- Rear half of a hollow toy driver, helmet and torso, closed against a front half.
- Datum: middle of the helmet; x right, y forward, z up. The halves meet at y 0.
- Shared outline: helmet 39.2 across, torso an oval of 20.6 x 17.4, standing on a floor at z -31.4.
- The front half has a 4.8 mm boss ending at y 7, z 3, with a pilot for a 2.3 mm tapping screw, and a 2.2 mm socket at z -19.5.
- Between the halves lie 3 mm pegs along x: a headset's at z -0.3, the arms' at z -20. Each arm peg ends in a collar, 5.6 across, whose outer face is 6.4 from the middle. The arms must not pull out.
- Load: 50 N sideways on the helmet at z 0. The front half is the one fixed to the car.
- 100,000 a year.

The 50 N knock lands on this half but leaves through the front one, so the joint decides the design. Shared between the screw at z 3 and a peg at z -19.5, the screw's place takes 50 x 19.5/22.5 = 43 N and the peg 7 N.

The screw therefore sits in a tower that runs from the back of the helmet past the joint. Its end takes the front half's boss in a pocket 1.2 mm deep, so the sideways force goes through plastic and not through the screw. The head seats on 1.2 mm of material. A 2 mm peg, standing out 3 mm, stops the torso from shifting.

ABS, moulded with walls of 1.3 mm in the torso and 2.2 in the helmet, gives a light shell that draws straight back. Half-round seats of 3.1 mm hold the headset and arm pegs. Beside each arm seat a pillar starts 6.6 mm from the middle, so the collar behind it has 0.2 mm of play and cannot pull out.

The model, in CadQuery:

```python
"""Driver back."""

import math
import cadquery as cq

WALL = 1.3
RIB_DRAFT = 0.6  # degrees
CLEAR_D = 2.6
SPIGOT = 1.2  # depth to which a boss enters its tower
RUNNING = 0.2
COCKPIT_FLOOR = 49
DRIVER_AT = (0, -14.5, 80.4)
DRIVER_BASE = COCKPIT_FLOOR - DRIVER_AT[2]
HELMET_D, HEAD_D = 39.2, 37.4
BROW = [(19.3, 6), (18, 11), (14.5, 16.4), (9.3, 19.7), (0, 21.4)]  # (radius, y) of the helmet's fuller front
HELMET_EDGE = [(-22, -9.4), (2.5, -10.2), (5, -7.5), (6, 1.5), (10.5, 5.5), (24, 9.5)]  # (y, z)
TORSO = (10.3, 8.7)  # half widths
HELMET_WELL_D = 4.8
HELMET_BOSS_D = 4.8
HELMET_JOINT_Y = 7
HELMET_SEAT = 1.2
TORSO_PEG_Z = -19.5
EAR_Z, SHOULDER_Z, HELMET_SCREW_Z, PEG_D = -0.3, -20, 3, 3
PILLAR_X = 6.6
ARM_COLLAR_D = 5.6


def slope(degrees):
    return math.tan(math.radians(degrees))


def peg(z, d, y0, y1, draft=RIB_DRAFT):
    """A round boss or core pin along y, d across at y0, narrowing toward y1."""
    start, way, length = cq.Vector(0, y0, z), cq.Vector(0, y1 - y0, 0), abs(y1 - y0)
    if draft:
        return cq.Workplane(obj=cq.Solid.makeCone(d / 2, d / 2 - length * slope(draft), length, start, way))
    return cq.Workplane(obj=cq.Solid.makeCylinder(d / 2, length, start, way))


def oval(z, a, b):
    return cq.Wire.makeEllipse(a, b, cq.Vector(0, 0, z), cq.Vector(0, 0, 1), cq.Vector(1, 0, 0))


def skull(d):
    """Round behind and fuller in front, revolved about y, the way that the driver's halves draw."""
    r, size = d / 2, d / HELMET_D
    return (
        cq.Workplane("YZ")
        .moveTo(-r, 0)
        .threePointArc((-r * math.sqrt(0.5), -r * math.sqrt(0.5)), (0, -r))
        .spline([(y * size, -across * size) for across, y in BROW], tangents=[(1, 0), (0, 1)], includeCurrent=True)
        .close()
        .revolve(360, (0, 0, 0), (1, 0, 0))
    )


def bend_end(corner, other, blend=1.8):
    """The point on the side from corner to other where the corner's blend ends."""
    cut = min(blend / math.dist(corner, other), 0.4)
    return tuple(c + (o - c) * cut for c, o in zip(corner, other))


def driver_body(wall=0.0):
    """Head and torso as one solid; with wall, the room inside."""
    sections = [
        oval(z, TORSO[0] - wall - by, TORSO[1] - wall - by)
        for z, by in ((DRIVER_BASE - 1, 0), (SHOULDER_Z, 0.1), (-14, 1.5))
    ]
    torso = cq.Workplane(obj=cq.Solid.makeLoft(sections))
    return skull(HEAD_D - 2 * wall).union(torso)


# Helmet, with its rim chamfered
edge = cq.Workplane("YZ", origin=(-25, 0, 0)).moveTo(*HELMET_EDGE[0])
for before, corner, after in zip(HELMET_EDGE, HELMET_EDGE[1:], HELMET_EDGE[2:]):
    edge = edge.lineTo(*bend_end(corner, before)).bezier([corner, bend_end(corner, after)], includeCurrent=True)
helmet = (
    skull(HELMET_D)
    .intersect(edge.lineTo(*HELMET_EDGE[-1]).lineTo(24, 25).lineTo(-22, 25).close().extrude(50))
    .faces("%PLANE or %EXTRUSION")
    .edges("not %LINE")
    .chamfer(1.2)
)

# The seat's floor, drafted both ways from the joint
rise = 20 * slope(RIB_DRAFT)
floor = (
    cq.Workplane("YZ")
    .polyline([(0, DRIVER_BASE), (20, DRIVER_BASE + rise), (20, DRIVER_BASE - 9), (-20, DRIVER_BASE - 9), (-20, DRIVER_BASE + rise)])
    .close()
    .extrude(20, both=True)
)

room = driver_body(WALL / 2)  # inner features end halfway into the wall

# The arms' collars bear on these
pillars = (
    cq.Workplane("XZ", origin=((PILLAR_X + 15) / 2, 0, SHOULDER_Z))
    .rect(15 - PILLAR_X, ARM_COLLAR_D)
    .workplane(offset=20)
    .rect(15 - PILLAR_X + 2 * rise, ARM_COLLAR_D + 2 * rise)
    .loft(ruled=True)
    .mirror("YZ", union=True)
)

# A screw well that rises from the back of the helmet and locates the boss of the front half
foot, seat = -HELMET_D / 2, HELMET_JOINT_Y
head = seat - HELMET_SEAT
tower = peg(HELMET_SCREW_Z, HELMET_WELL_D + 2 * HELMET_SEAT + 2 * (head - foot) * slope(RIB_DRAFT), foot + HELMET_SEAT / 2, seat + SPIGOT)
well = peg(HELMET_SCREW_Z, HELMET_WELL_D + 2 * (head - foot + 1) * slope(RIB_DRAFT), foot - 1, head)
clearance = peg(HELMET_SCREW_Z, CLEAR_D, head - 1, seat + 1, 0)
socket = peg(HELMET_SCREW_Z, HELMET_BOSS_D + RUNNING, seat, seat + 2 * SPIGOT, -8)

driver_peg_holes = (
    cq.Workplane("YZ", origin=(5, 0, 0))
    .pushPoints([(0, EAR_Z), (0, SHOULDER_Z)])
    .circle((PEG_D + 0.1) / 2)
    .extrude(20)
    .mirror("YZ", union=True)
)

front_half = cq.Workplane("XY").box(60, 40, 100, centered=(True, False, True))

back = (
    driver_body()
    .union(helmet)
    .cut(floor)
    .cut(driver_body(WALL))
    .union(peg(TORSO_PEG_Z, 3.6, 0, -15, -RIB_DRAFT).intersect(room))
    .union(pillars.intersect(room))
    .cut(front_half)
    .union(tower.intersect(room))
    .union(peg(TORSO_PEG_Z, 2, -1, 3, 0))
    .cut(driver_peg_holes)
    .cut(well)
    .cut(clearance)
    .cut(socket)
)

result = back
```
